Please design the rear left corner column of a storage cabinet, 200 a year. The goods' weight goes down through a separate mast. This column holds the frame square and carries about 35 kg of covers.

Take the floor and the cabinet's outer rear corner as datum. The column may stand up to 2,539 mm high, under the roof sheet. Three cross members end against a plane 117 mm in from the side face; each has two M8 bolts, 54 mm from the rear face and 20 mm above and below heights of 48, 1,273 and 2,499 mm.

Frame rails, 50 mm wide and 30 mm high, lie outboard of that plane at heights of 15, 957, 1,740 and 2,415 mm. They stop 75 mm from the rear face and must be welded on. Side covers screw on 54 mm from the rear face, rear covers 95 mm from the side face, both 230 mm above and below heights of 318, 953, 1,587 and 2,222 mm. The store is indoors.

With only covers and bracing forces to carry, an open folded section is enough, and it leaves the bolts and welds within reach. I laser cut all holes in 2 mm DC01, fold two bends and powder coat the column after welding.

The rear face is 117 mm wide, from the side face to the cross members' plane. The inner flange is 100 mm deep: the rails stop 75 mm from the rear, so each overlaps it by 25 mm for welding. The side flange is 65 mm deep, which leaves 11 mm beyond the cover screws at 54 mm.

Cross-member holes are 9 mm for M8. Cover holes are 3.8 mm, so 4.8 mm tapping screws cut their thread straight into the 2 mm sheet, and no nuts are needed inside. The long bends have a 4 mm inside radius.

CAD program (build123d, mm):

```python
"""Rear left column. Its origin is on the floor at the inner rear edge, 117 mm in from the side face; x runs out to the side face, y forward from the rear face."""

from build123d import *

COVER = 1.2
FRAME = 2
FRAME_R = 2 * FRAME
PILOT = 3.8  # for ST4.8 screws in steel sheet
PASS = 5.3  # ST4.8 clearance
CLEAR = {3: 3.4, 4: 4.5, 5: 5.5, 6: 6.6, 8: 9, 10: 11, 12: 13.5}
HALF_W = 1000
HEIGHT = 2540
HALF_D = 490
INNER = 883  # from the middle to the columns
COLUMN_H = HEIGHT - COVER
COLUMN_FLANGE, COLUMN_SIDE = 100, 65
SEAM = 2
HEADER_Z = (1153, 1575)
FRONT_SCREW_Y, DRIVER_HOLE = -452, 14  # upper panels, header and strips come off by screws behind the side covers
HEADER_SCREWS = [(FRONT_SCREW_Y, z) for z in (1330, 1540)]
PANEL_PITCH = 321
PANEL_Z = [HEADER_Z[1] + SEAM / 2 + (k + 0.5) * PANEL_PITCH - 0.5 for k in range(3)]
PANEL_SCREW = 110  # above and below the middle
STRIP_SCREWS = [(FRONT_SCREW_Y, z) for z in (830, 1080)]
COUNTER_Z, BOARD = 757, 15
FASCIA_Z = (535, COUNTER_Z - BOARD)
CHEEK_BOLT_X, CHEEK_BOLT_Z = 938, (560, 675, 715)
CHEEK_BOLTS = [(CHEEK_BOLT_X, z) for z in CHEEK_BOLT_Z]
COVER_PITCH = 634.5
COVER_Z = [(k + 0.5) * COVER_PITCH + 0.8 for k in range(4)]
COVER_SCREW_Z = 230
SIDE_SCREW_Y, REAR_SCREW_X = 436, 905
BEAM = (80, 30)
BEAM_BOLT = (19, 20)
BEAM_Y = 455
BEAM_Z = (48, COLUMN_H - BEAM[0] / 2)
FRONT_BEAMS = [(BEAM_Y, BEAM_Z[0]), (470, FASCIA_Z[1] - BEAM[0] / 2), (437, BEAM_Z[1])]
REAR_BEAMS = [(BEAM_Y, z) for z in (BEAM_Z[0], sum(BEAM_Z) / 2, BEAM_Z[1])]
POST_MIDDLE = 1170.5
POST_SCREWS = [(-404, POST_MIDDLE + z) for z in (-385, 0, 385)]


def folded(face, t, r=None):
    """Section of a sheet folded at right angles: one face runs through the corners, the metal lies to its left; inside radii are r, or else t."""
    face, r = [Vector(p) for p in face], r or t
    left = [(b - a).normalized().rotate(Axis.Z, 90) for a, b in zip(face, face[1:])]
    back = [face[0] + left[0] * t, *(p + (u + v) * t for p, u, v in zip(face[1:], left, left[1:])), face[-1] + left[-1] * t]
    with BuildSketch() as section:
        Polygon(*face, *reversed(back), align=None)
        for on_face, on_back, u, v in zip(face[1:], back[1:], left, left[1:]):
            outside, inside = (on_face, on_back) if u.cross(v).Z > 0 else (on_back, on_face)
            fillet(section.vertices().sort_by_distance(inside)[0], r)
            fillet(section.vertices().sort_by_distance(outside)[0], r + t)
    return section.sketch


def panel_screws(z):
    return [(FRONT_SCREW_Y, z + way * PANEL_SCREW) for way in (-1, 1)]


front = False

width = HALF_W - INNER
face = [(0, COLUMN_FLANGE), (0, 0), (width, 0), (width, COLUMN_SIDE)]
cover_screws = [z + way * COVER_SCREW_Z for z in COVER_Z for way in (-1, 1)]
front_screws = HEADER_SCREWS + STRIP_SCREWS + [screw for z in PANEL_Z for screw in panel_screws(z)]
with BuildPart() as corner:
    extrude(folded(face, FRAME, FRAME_R), COLUMN_H, dir=(0, 0, 1))
    with BuildSketch(Plane.YZ):
        with Locations(*[(HALF_D - y + BEAM_BOLT[0], z + way * BEAM_BOLT[1]) for y, z in (FRONT_BEAMS if front else REAR_BEAMS) for way in (-1, 1)]):
            Circle(CLEAR[8] / 2)
        if front:
            with Locations(*[(HALF_D + y, z) for y, z in front_screws]):
                Circle(CLEAR[6] / 2)  # M5, with room to set the seams
            with Locations(*[(HALF_D + y, z) for y, z in POST_SCREWS]):
                Circle(PASS / 2)
    extrude(amount=FRAME, mode=Mode.SUBTRACT)
    with BuildSketch(Plane.YZ.offset(width)):
        with Locations(*[(HALF_D - SIDE_SCREW_Y, z) for z in cover_screws]):
            Circle(PILOT / 2)
        if front:
            with Locations(*[(HALF_D + y, z) for y, z in front_screws]):
                Circle(DRIVER_HOLE / 2)
    extrude(amount=-FRAME, mode=Mode.SUBTRACT)
    with BuildSketch(Plane.XZ):
        with Locations(*[(x - INNER, z) for x, z in (CHEEK_BOLTS if front else [(REAR_SCREW_X, z) for z in cover_screws])]):
            Circle((CLEAR[8] if front else PILOT) / 2)
    extrude(amount=-FRAME, mode=Mode.SUBTRACT)

result = corner.part
```
